Three of these double gears share the load in a robot's first reduction stage. With five such stages a robot, 150 are needed a year.

- Sun: 11 teeth. Fixed ring: 35 teeth. Both mesh with the lower half.
- Turning ring: 33 teeth, meshing with the upper half.
- All have module 1.125 and 22.5° pressure angle. The planet's axis runs 12.94 mm from theirs.
- Sun and rings are cut for planets shifted outward by 0.3 module, and they provide all the backlash.
- Axle: a steel pin, 3 mm thick, fixed in a cage with 13.4 mm between its plates.
- Each ring covers 5.8 mm of its half and stays 0.6 mm clear of the other half.
- All three planets must be in the right phase to mesh with both rings. The fitter sees only the upper end.
- Worst load: 3.5 N m on the turning ring, for seconds at a time, shared by three. Greased, indoors.

The centre distance fixes the teeth: 2 x 12.94/1.125 = 23, so the lower half has 23 − 11 = 12 and the upper 33 − 23 = 10.

Each half is 6.4 mm long, which leaves 0.3 mm of end play at both cage plates. At the turning ring's 18.56 mm radius, 3.5 N m makes 189 N, or 63 N a planet. With sharp roots, whose form factor is 0.3, a tooth would bear 63/(5.8 x 1.125 x 0.3) = 32 MPa. That is 4 MPa over the 28 MPa I allow printed PA12, even while all three share. The cage has no room for longer teeth, so a 0.3 mm fillet thickens each root. A small tooth's weakest section is then 2.01 mm thick. It lies 1.85 mm below the point where the tip's load, leaning 37.8°, crosses the tooth's middle line. That gives a form factor of 2.01² x cos 22.5°/(6 x 1.85 x 1.125 x cos 37.8°) = 0.38. A tooth then bears 63/(5.8 x 1.125 x 0.38) = 25 MPa, which still holds only while all three share. The rings' teeth pass the fillets with 0.1 mm to spare. The outward shift thickens the roots, and stubbed tips stay wide enough to print.

Powder printing makes the stepped gear in one piece. Seats 4.6 mm wide and 3 mm deep at both ends take bought PTFE-lined bushes, so nylon does not run on steel; 2.4 mm of wall remains under the small teeth. Two lines on the upper end mark the teeth that both halves share, for timing.

The model, in CadQuery:

```python
"""Planet."""

import math
import cadquery as cq

RING_M = 1.125
PLANET_Z1 = 12
PLANET_Z2 = 10
RING_PRESSURE = 22.5
PLANET_SHIFT = 0.3
ROOT_FILLET = 0.3  # sharp roots would overload the small teeth
CAGE_PLATE = 1.3
CAGE_H = 16
END_PLAY = 0.3
PLANET_W = CAGE_H / 2 - CAGE_PLATE - END_PLAY
PIN_D = 3
BUSH_D = 4.5
BUSH_L = 3


def polar(r, degrees, x=0):
    return (x + r * math.cos(math.radians(degrees)), r * math.sin(math.radians(degrees)))


def gear_outline(module, teeth, backlash, shift=0.0, tip=1.0, root=1.25, phase=0.0, pressure=20):
    """Involute teeth with a tooth on +x; with negative backlash, the hollow of a ring gear."""
    pitch, angle = module * teeth / 2, math.radians(pressure)
    base, outer, inner = pitch * math.cos(angle), pitch + module * (tip + shift), pitch - module * (root - shift)
    involute = lambda a: math.tan(a) - a
    thickness = module * (math.pi / 2 + 2 * shift * math.tan(angle)) - backlash / 2
    half = lambda r: math.degrees(thickness / (2 * pitch) + involute(angle) - involute(math.acos(min(base / r, 1))))
    start = max(base, inner)
    outline = cq.Workplane("XY").moveTo(*polar(inner, phase - half(inner)))
    for k in range(teeth):
        middle, step = phase + 360 * k / teeth, 360 / teeth
        flank = lambda r, side: polar(r, middle + side * half(r))
        center = (start + outer) / 2
        if inner < base:
            outline = outline.lineTo(*flank(start, -1))
        outline = (
            outline
            .threePointArc(flank(center, -1), flank(outer, -1))
            .threePointArc(polar(outer, middle), flank(outer, 1))
            .threePointArc(flank(center, 1), flank(start, 1))
        )
        if inner < base:
            outline = outline.lineTo(*flank(inner, 1))
        outline = outline.threePointArc(polar(inner, middle + step / 2), polar(inner, middle + step - half(inner)))
    return outline.close().val()


def planet_outline(teeth):
    """Shifted outward and filleted for a thick root, and stubbed for a printable tip."""
    outline = gear_outline(RING_M, teeth, 0, PLANET_SHIFT, tip=0.8, root=1.15, pressure=RING_PRESSURE)
    root_corners = sorted(outline.Vertices(), key=lambda v: math.hypot(v.X, v.Y))[:2 * teeth]
    return outline.fillet2D(ROOT_FILLET, root_corners)


lower = cq.Workplane(obj=planet_outline(PLANET_Z1)).toPending().extrude(PLANET_W)
upper = cq.Workplane(obj=planet_outline(PLANET_Z2)).toPending().extrude(PLANET_W)

planet = (
    lower.union(upper.translate((0, 0, PLANET_W)))
    .faces("<Z").workplane(origin=(0, 0, 0))
    .cboreHole(PIN_D + 0.6, BUSH_D + 0.1, BUSH_L)
    .faces(">Z").workplane(origin=(0, 0, 0))
    .cboreHole(PIN_D + 0.6, BUSH_D + 0.1, BUSH_L)
    .faces(">Z").workplane(origin=(0, 0, 0))
    .rarray(2 * 4.4, 1, 2, 1)
    .rect(2.4, 0.6)
    .cutBlind(-0.5)  # timing lines on the two teeth that both halves share
)

result = planet
```
